Four motor leads leave through the side of a cast rear cover. The outlet guards them from the metal edge and keeps out solids of 1 mm and more, to IP40. Datum: shaft axis; x towards the outlet; z = 0 at the stator's rear face, +z backwards; mm.

- Notch in the cover wall, open towards the stator: 9 wide at z = 0, narrowing to 8.1 at z = 8.5, bottom corners R2
- Wall: outside at x = 28.2, inside at 26.7, leaning to 26.2 at z = 8.5; inside recess 13.5 wide
- A circuit board ends at x = 25
- The stator closes the notch at z = 0 and must still seat fully on the cover
- Leads: 1.45 across, side by side, centred at z = 5.9
- Outside: at most 3 proud, nothing behind z = 10.5
- -20 °C to hot-motor service; 50,000 a year

A soft part can be trapped instead of fastened. EPDM stays flexible in the cold and stands the heat, and is moulded with a side core for the lead passage.

The neck fills the notch. An 11.5 mm wide lip inside and an 11 mm shield outside hold the wall between them, so the outlet cannot slip in or out once the stator closes the notch. The lip begins at x = 25.3, clear of the board. The neck is 0.2 mm taller than the notch: enough to shut out dust, too little to hold the stator off its seat.

Leads pass a slot 5.8 mm wide and 1.3 mm high, which squeezes them by 0.15 mm. Between the round leads, gaps about 0.3 mm across stay open: IP40 allows them, but fine dust can pass. Outside it opens into a 6.2 mm round mouth, 1.7 mm deep. The shield is 2.5 mm proud and laps the stator by 0.5 mm to cover the joint.

The part in build123d (millimetres):

```python
"""Lead outlet."""

import math
from build123d import *

FRAME = 56.4
DRAFT_IN = 3
STOCK = 0.4  # turned off the cover's stator face after casting; the draft of its notch and wall starts this far before z = 0
CAST_R = 0.8
REAR_HOLLOW_DEPTH = 8.5
POLES = 8
POLE_ANGLE = 360 / POLES
RIM_H = 4.4
BOARD_T = 0.8
LEAD_D = 1.45  # 20 AWG, UL 3265, 125 C
LEAD_Z = RIM_H + BOARD_T + LEAD_D / 2
INNER_PAD, OUTER_PAD = 20.3, 22.3
LEAD_PADS = {"A+": (OUTER_PAD, -2.5 * POLE_ANGLE), "A-": (INNER_PAD, -1.5 * POLE_ANGLE), "B+": (OUTER_PAD, 3.5 * POLE_ANGLE), "B-": (OUTER_PAD, 1.5 * POLE_ANGLE)}
OUTLET_W = 11
OUTLET_H = 10.5
OUTLET_LAP = 0.5  # over the stack
OUTLET_PROUD = 2.5
OUTLET_R = 5
OUTLET_EDGE_R = 0.5
MOUTH_D, MOUTH_AT, MOUTH_DEPTH = 6.2, 5, 1.7
OUTLET_NECK = 9
OUTLET_NECK_R = 2
OUTLET_SQUEEZE = 0.2  # the neck is so much taller than its notch: the stator presses it tight
LEAD_SLOT = 1.3
OUTLET_WALL = 26.7  # the bell's wall is thinned to here for the inner lip
OUTLET_LIP = 25.3
OUTLET_LIP_W = 11.5


def slope(angle):
    return math.tan(math.radians(angle))


def rounded_path(corners):
    """Lines and arcs through corners (point, radius); the first and last have no radius."""
    edges, here = [], Vector(corners[0][0])
    for (before, _), (corner, radius), (after, _) in zip(corners, corners[1:], corners[2:]):
        corner = Vector(corner)
        back, on = (Vector(before) - corner).normalized(), (Vector(after) - corner).normalized()
        reach = radius / slope(back.get_angle(on) / 2)
        edges.append(Edge.make_line(here, corner + back * reach))
        here = corner + on * reach
        if radius:
            edges.append(Edge.make_tangent_arc(corner + back * reach, -back, here))
    return Wire([*edges, Edge.make_line(here, corners[-1][0])])


def rounded_face(corners):
    """A flat face through corners (x, y, radius)."""
    middle = ((corners[0][0] + corners[-1][0]) / 2, (corners[0][1] + corners[-1][1]) / 2)
    face = Face(rounded_path([(middle, 0), *(((x, y), r) for x, y, r in corners), (middle, 0)])).clean()
    return face if face.normal_at().Z > 0 else -face


def outlet_notch(start, end, depth=REAR_HOLLOW_DEPTH):
    """The notch in the rear bell's wall, and the neck of the outlet that fills it, from x = start to end."""
    top, bottom = OUTLET_NECK / 2, OUTLET_NECK / 2 - (depth + STOCK) * slope(DRAFT_IN)
    with BuildPart() as notch:
        section = rounded_face([(-top, -STOCK, 0), (top, -STOCK, 0), (bottom, depth, OUTLET_NECK_R), (-bottom, depth, OUTLET_NECK_R)])
        extrude(Plane.YZ.offset(start) * section, amount=end - start)
    return notch.part


def lead_bore(past=0):
    """The outlet's round mouth, and behind it the slot that grips the four leads side by side."""
    face = FRAME / 2 + OUTLET_PROUD
    with BuildPart() as bore:
        with BuildSketch(Plane.YZ.offset(face - MOUTH_DEPTH)):
            with Locations((0, MOUTH_AT)):
                Circle(MOUTH_D / 2)
        extrude(amount=MOUTH_DEPTH + past)
        with BuildSketch(Plane.YZ.offset(OUTLET_LIP)):
            with Locations((0, LEAD_Z)):
                SlotOverall(len(LEAD_PADS) * LEAD_D, LEAD_SLOT)
        extrude(amount=face - MOUTH_DEPTH - OUTLET_LIP)
    return bore.part


half, back = OUTLET_W / 2, OUTLET_H - OUTLET_LAP
wall = [OUTLET_WALL - (z + STOCK) * slope(DRAFT_IN) for z in (0, REAR_HOLLOW_DEPTH)]
with BuildPart() as outlet:
    add(outlet_notch(OUTLET_LIP, FRAME / 2, REAR_HOLLOW_DEPTH + OUTLET_SQUEEZE))
    split(bisect_by=Plane.XY, keep=Keep.TOP)
    shield = rounded_face([(-half, -OUTLET_LAP, CAST_R), (half, -OUTLET_LAP, CAST_R), (half, back, OUTLET_R), (-half, back, OUTLET_R)])
    extrude(Plane.YZ.offset(FRAME / 2) * shield, amount=OUTLET_PROUD)
    fillet(outlet.faces().sort_by(Axis.X)[-1].edges(), OUTLET_EDGE_R)
    with BuildSketch(Plane.XZ):
        Polygon((OUTLET_LIP, 0), (wall[0], 0), (wall[1], REAR_HOLLOW_DEPTH), (OUTLET_LIP, REAR_HOLLOW_DEPTH), align=None)
    extrude(amount=OUTLET_LIP_W / 2, both=True)
    add(lead_bore(), mode=Mode.SUBTRACT)

result = outlet.part
```
